Datum: middle of the teeth, z = 0, on the wheel's own axis. The wheel takes a gripper's drive from a worm and passes it to a shaft through springs.

- Worm: hardened steel, single start, module 0.6, pitch diameter 10.4, root 8.9, lead angle 3.3 degrees, 14.8 mm away. Reduction 32 : 1.
- Shaft: 8 mm, enters from below up to z = 2.3. The wheel turns up to 16 degrees on it.
- Bearing under the wheel: top at z = -8.
- Bearing 688 (8 x 16 x 5) on the wheel's upper end, from z = 5.5.
- Six flat springs run up the middle as a pack, 4.4 x 3.6 mm. Their heads, 6.8 wide and 3 high, end at z = 12, and the wheel must turn them.
- Torque: 1.27 N m at full grip.
- Room: 21.5 mm bore; greased.
- Yearly: 1,000.

Against a hard, polished worm the wheel should be the softer partner, so it is phosphor bronze: turned, slotted and hobbed.

The teeth carry 1,270 / 9.6 = 132 N. Straight teeth would touch the worm at points. These are 5 mm wide and follow the worm over the middle 3.1 mm, so they touch along lines; beyond that they run straight out and let the grease in. The wheel is 20.8 mm across and clears its room by 0.35 mm all round.

The hub runs on the shaft in an 8.04 mm bore over about 10 mm of length, ample for 16 degrees of twist. Above it the bore narrows to 5.9 mm, which passes the spring pack's 5.7 mm diagonal.

The upper end is an 8 mm journal for the bearing. A slot across it, 3.7 wide and 3.5 deep, holds the springs' heads and turns them. A 10 mm shoulder sets the bearing's height.

The part in CadQuery (millimetres):

```python
"""Worm wheel. Its teeth and its throat wrap the worm, so that they touch along lines: 330 MPa at the gripper's rated force, 420 at full grip."""

import math
import cadquery as cq

PLAY = 0.05  # a side, where machined pieces slide or nest
LEAD_IN = 0.3
DRILL_POINT = 140

HOUSING_H = 37
WORM_M, WORM_D, WHEEL_Z, WHEEL_W, WHEEL_TIP_R, WORM_BACKLASH = 0.6, 10.4, 32, 5, 10.4, 0.08
PRESSURE = math.radians(20)
HELIX = math.asin(WORM_M / WORM_D)  # 3.3 degrees: the worm locks itself down to a friction of 0.055
WHEEL_R = WORM_M * WHEEL_Z / 2 / math.cos(HELIX)
WORM_X = WHEEL_R + WORM_D / 2
WORM_Z = 29
B688 = (8, 16, 5)


def gear_outline(module, teeth, backlash, shift=0.0, helix=0.0, addendum=1.0):
    """Involute teeth, as deep as their addendum and 1.25 modules more; one of them points along +x."""
    r, pressure = module * teeth / 2 / math.cos(helix), math.atan(math.tan(PRESSURE) / math.cos(helix))
    base, tip, root = r * math.cos(pressure), r + module * (addendum + shift), r - module * (1.25 - shift)

    def half(radius):
        roll = math.acos(min(base / radius, 1))
        return (math.pi / 2 + 2 * shift * math.tan(PRESSURE)) / teeth - backlash / 2 / r + math.tan(pressure) - pressure - math.tan(roll) + roll

    def at(radius, angle):
        return cq.Vector(radius * math.cos(angle), radius * math.sin(angle), 0)

    low = max(base, root)
    radii, edges = [low + (tip - low) * (k / 4) ** 1.5 for k in range(5)], []
    for middle in (2 * math.pi * k / teeth for k in range(teeth)):
        rise, fall = [at(q, middle - half(q)) for q in radii], [at(q, middle + half(q)) for q in radii[::-1]]
        gap = middle + math.pi / teeth
        edges += [
            cq.Edge.makeSpline(rise),
            cq.Edge.makeThreePointArc(rise[-1], at(tip, middle), fall[0]),
            cq.Edge.makeSpline(fall),
            cq.Edge.makeThreePointArc(fall[-1], at(root, gap), at(low, 2 * gap - middle - half(low))),
        ]
    return cq.Wire.assembleEdges(edges)


WORM_ROOT_R = WORM_D / 2 - 1.25 * WORM_M
RACK_Z = (8, 15)
LOWER_BEARING, SPIGOT_DEPTH = RACK_Z[1] + 1, 2.5
UPPER_BEARING = HOUSING_H - SPIGOT_DEPTH
LEAVES = 6
LEAF_T = 0.6
LEAF_Z = (1.5, 41)
LEAF_GRIP = 3.5
LEAF_SLOT = LEAVES * LEAF_T + 2 * PLAY
LEAF_BORE = 5.9
SHAFT_D = B688[0] + 0.009
SHOULDER_D = 10
WHEEL_FOOT, WHEEL_SHOULDER, WHEEL_TOP = (z - WORM_Z for z in (LOWER_BEARING + B688[2] + PLAY, UPPER_BEARING, LEAF_Z[1]))
THROAT_R, THROAT_HALF = WORM_ROOT_R + 0.1, 1.55  # beyond this band the teeth run straight out, and let the grease in
SEAT_R = (SHAFT_D + 0.03) / 2
ROOM_TOP = WHEEL_TOP - LEAF_GRIP + 0.2
WHEEL_HOLES = [
    (0, WHEEL_FOOT),
    # shaft
    (SEAT_R + LEAD_IN, WHEEL_FOOT), (SEAT_R, WHEEL_FOOT + LEAD_IN), (SEAT_R, WHEEL_W / 2),
    # room of the leaves
    (LEAF_BORE / 2, WHEEL_W / 2), (LEAF_BORE / 2, ROOM_TOP),
    (0, ROOM_TOP + LEAF_BORE / 2 / math.tan(math.radians(DRILL_POINT / 2))),
]
WHEEL_OUTLINE = [(0, WHEEL_FOOT), (SHOULDER_D / 2, WHEEL_FOOT), (SHOULDER_D / 2, -WHEEL_W / 2), (WHEEL_TIP_R, -WHEEL_W / 2), (WHEEL_TIP_R, WHEEL_W / 2),
                 (SHOULDER_D / 2, WHEEL_W / 2), (SHOULDER_D / 2, WHEEL_SHOULDER), (SHAFT_D / 2, WHEEL_SHOULDER), (SHAFT_D / 2, WHEEL_TOP - LEAD_IN),
                 (SHAFT_D / 2 - LEAD_IN, WHEEL_TOP), (0, WHEEL_TOP)]


def spun(points):
    """A solid of revolution about Z through (radius, z) points."""
    return cq.Workplane("XZ").polyline(points).close().revolve(360, (0, 0), (0, 1))


def throat_shift(z):
    """How far the teeth stand out at this height to follow the worm, in modules."""
    return (WORM_D / 2 - math.sqrt(WORM_D**2 / 4 - min(abs(z), THROAT_HALF) ** 2)) / WORM_M


sections = [
    gear_outline(WORM_M, WHEEL_Z, WORM_BACKLASH, throat_shift(z), HELIX, 1.15).moved(
        cq.Location(cq.Vector(0, 0, z), cq.Vector(0, 0, 1), math.degrees(z * math.tan(HELIX) / WHEEL_R))
    )
    for z in (-WHEEL_W / 2, *(k * THROAT_HALF / 2 for k in range(-2, 3)), WHEEL_W / 2)
]
throat = cq.Workplane("XZ").moveTo(WORM_X, 0).circle(THROAT_R).revolve(360, (0, 0), (0, 1))
leaf_slot = (
    cq.Workplane("XY", origin=(0, 0, WHEEL_TOP - LEAF_GRIP))
    .box(2 * SHAFT_D, LEAF_SLOT, LEAF_GRIP, centered=(True, True, False))
)

wheel = (
    cq.Workplane(obj=cq.Solid.makeLoft(sections, True))
    .union(cq.Workplane("XY").cylinder(2 * WHEEL_TOP, SHOULDER_D / 2))
    .intersect(spun(WHEEL_OUTLINE))
    .cut(throat)
    .cut(spun(WHEEL_HOLES))
    .cut(leaf_slot)
)

result = wheel
```
